- Task: pass a helicopter rotor's lift from a sleeve bolted to the mast into the bearing above it.
- Datum: underside of that bearing's inner ring, measured downward. The ring ends at 19.8 mm diameter; the outer ring begins at 20.4.
- Mast: 14.99 mm. A flat, 7 mm from the axis and 5 mm long, is centred 6.5 mm down, for whatever keeps the part turning with the mast.
- Sleeve: its flat top face is 55 mm down, 28 mm across. Shim rings of 15 × 21 lie on it, 0.5 mm thick in all as a rule, chosen at assembly.
- Two 3 mm leads cross 18 mm to either side of the axis, 30 mm down.
- Lift: 0.7 kN at worst, at up to 1,500 rpm.
- One a machine, 100 machines a year.

Lift should travel face on face, so the part is a tube that fills the space: 55 mm less the usual 0.5 of shims, or 54.5 mm. I turn it from 6061 and ream it to 15.02 mm to slide on the mast.

The end against the bearing is a nose 20 mm across and 2 mm long, so that it touches the inner ring only. After chamfers it bears on 82 mm², which is 9 MPa at 0.7 kN. The lower end is 21 mm, like the shims, and sees 6 MPa. 6061 is ample.

Below the nose a 27 mm band holds two M4 set screws at 90°, 6.5 mm down, one of them on the mast's flat. Its 6 mm wall gives them their thread. They only stop the collar from creeping round. The rest stays at 21 mm, which leaves the leads 6 mm of air.

The part in build123d (millimetres):

```python
"""Mast collar."""

import math
from functools import cache
from build123d import *

LEAD_IN = 0.5
UPPER_BLOCK_Z = 530
MAST_D = 15
SLEEVE_BOLT_Z = 468.5
COLLAR_SCREW_Z = 6.5
COLLAR_BORE = MAST_D + 0.02
COLLAR_FOOT_D = 21
COLLAR_SHIM_T = 0.5  # DIN 988 shims 15 x 21, picked at assembly to leave the mast 0.05 of end play at most


def facing(at, z, x=None):
    """A place whose z axis points along z."""
    return Plane(at, x_dir=x, z_dir=z).location


def polar(r, angle, z=0):
    return Vector(r * math.cos(math.radians(angle)), r * math.sin(math.radians(angle)), z)


def boss(at, along, d, length, mode=Mode.ADD):
    """A cylinder from at, or from each of a list of points."""
    with Locations(*[facing(p, along) for p in (at if isinstance(at, list) else [at])]):
        Cylinder(d / 2, length, align=(Align.CENTER, Align.CENTER, Align.MIN), mode=mode)


def hole(at, along, d, depth):
    boss(at, along, d, depth, Mode.SUBTRACT)


def outline(points, r=0):
    """A polygon whose corners are rounded by r, or by their own third number."""
    with BuildSketch() as sketch:
        corners = [p[:2] for p in points]
        clockwise = sum(a[0] * b[1] - a[1] * b[0] for a, b in zip(corners, corners[1:] + corners[:1])) < 0
        Polygon(*(corners[::-1] if clockwise else corners), align=None)
        for p in points:
            if radius := p[2] if len(p) > 2 else r:
                fillet(sketch.vertices().sort_by_distance((p[0], p[1], 0))[0], radius)
    return sketch.sketch


def stepped(steps, end, lead=LEAD_IN, bore=False):
    """The (d, z) profile of steps (d, from z) up to end, each standing edge chamfered; outside, or as a bore."""
    out, points = (1 if bore else -1), []
    for k, (d, z) in enumerate(steps):
        top = steps[k + 1][1] if k + 1 < len(steps) else end
        proud = [not 0 <= j < len(steps) or out * (steps[j][0] - d) > 2 * lead + 0.3 for j in (k - 1, k + 1)]
        points += [(d + 2 * out * lead, z), (d, z + lead)] if proud[0] and d and lead else [(d, z)]
        points += [(d, top - lead), (d + 2 * out * lead, top)] if proud[1] and d and lead else [(d, top)]
    return points


def turned(outside, inside=None, place=Location(), mode=Mode.ADD):
    """Revolves (d, z) profiles about the z axis of place."""
    inside = inside or [(0, outside[0][1]), (0, outside[-1][1])]
    points = list(dict.fromkeys((d / 2, z) for d, z in outside + inside[::-1]))
    revolve(place * (Plane.XZ * outline(points)), Axis.Z.located(place), mode=mode)


SLEEVE_TOP = SLEEVE_BOLT_Z + 6.5
MAST_COLLAR_L = UPPER_BLOCK_Z - SLEEVE_TOP - COLLAR_SHIM_T


@cache
def make_mast_collar():
    """Its foot stands on the cross-bolted freewheel sleeve, and passes the lift to the upper bearing's inner ring; the set screws only turn it"""
    with BuildPart() as part:
        turned(stepped([(20, 0), (27, 2), (COLLAR_FOOT_D, 11)], MAST_COLLAR_L), stepped([(COLLAR_BORE, 0)], MAST_COLLAR_L, bore=True))
        for a in (0, 90):
            hole((0, 0, COLLAR_SCREW_Z), polar(1, a), 4, 14)
    return part.part


result = make_mast_collar()
```
